- Closes the open back of a robot's mast and comes off for access to the cables.
- Datum: x from the mast's middle, z from the floor.
- Mast: 170 mm wide, with a flat strip 20 mm wide down each rear edge. M3 nuts in the strips at x ±72, z 360, 590, 820 and 1,050.
- Below: the mast's foot, top at z 332.
- Above: the strips end at z 1,065. A mounting plate reaches the mast's rear face at z 1,074, and the screen housing slopes over it from z 1,080.
- Hands and parcels press on it; no other load.
- Indoors, in plain view.
- 500 a year.

This is a flat closing panel with no structural duty, so it is one laser-cut sheet. I use 1.5 mm 5052 aluminium, powder-coated to match the mast; it is light to handle with eight screws out.

It is 160 mm wide. That laps 15 mm onto each strip and leaves 5 mm of mast showing on both sides, so a small misalignment isn't noticed. It starts at z 336, 4 mm above the foot, and ends at z 1,074. There it hides the gap between the end of the strips and the mounting plate, and stays clear of the screen housing.

The screws are 230 mm apart, which holds the sheet against the strips when someone presses on it. Their holes are 3.8 mm for M3, so all eight find their nuts. Corners are rounded to 3 mm for the hands that remove it.

CAD program (OpenSCAD, mm):

```openscad
// Mast cover, drawn lying flat: y is the height above the floor, and z = 0 is the outer face.

$fn = 96;
eps = 0.01;

SIDES = [1, -1];

// Points on the left side, then their twins on the right.
function both(x, ys) = [for (side = SIDES, y = ys) [side * x, y]];

DECK_Z = 328;
SHEET_T = 2;
PLATE_T = 3;
PANEL_Z = DECK_Z - SHEET_T;
MAST_D = 58;
MAST_FRONT = -350;
MAST_REAR = MAST_FRONT + MAST_D;
FOOT = [240, 74, 6];
MAST_Z = PANEL_Z + FOOT[2];
COVER_W = 160;
COVER_T = 1.5;
COVER_R = 3;
COVER_HOLE = 3.8;
COVER_SCREWS = both(72, [360, 590, 820, 1050]);
HEAD_LEAN = 30;
BACK_D = 35;
BEZEL_D = 11;
HEAD_D = BACK_D + BEZEL_D;
GLASS_AT = [0, -347, 1077];

// The height of the mounting plate's underside; here y runs rearward from the robot's middle.
function under_head(y) =
    let (seat = GLASS_AT + (HEAD_D + PLATE_T) * [0, cos(HEAD_LEAN), -sin(HEAD_LEAN)])
    seat[2] + (y - seat[1]) / tan(HEAD_LEAN);

COVER_BOTTOM = MAST_Z + 4;
COVER_TOP = floor(under_head(MAST_REAR));

// Round holes through the sheet.
module holes(points, diameter) {
    for (p = points)
        translate([p[0], p[1], -eps])
            cylinder(d = diameter, h = COVER_T + 2 * eps);
}

difference() {
    linear_extrude(COVER_T)
        offset(r = COVER_R) offset(delta = -COVER_R)
            translate([-COVER_W / 2, COVER_BOTTOM])
                square([COVER_W, COVER_TOP - COVER_BOTTOM]);
    holes(COVER_SCREWS, COVER_HOLE);
}
```
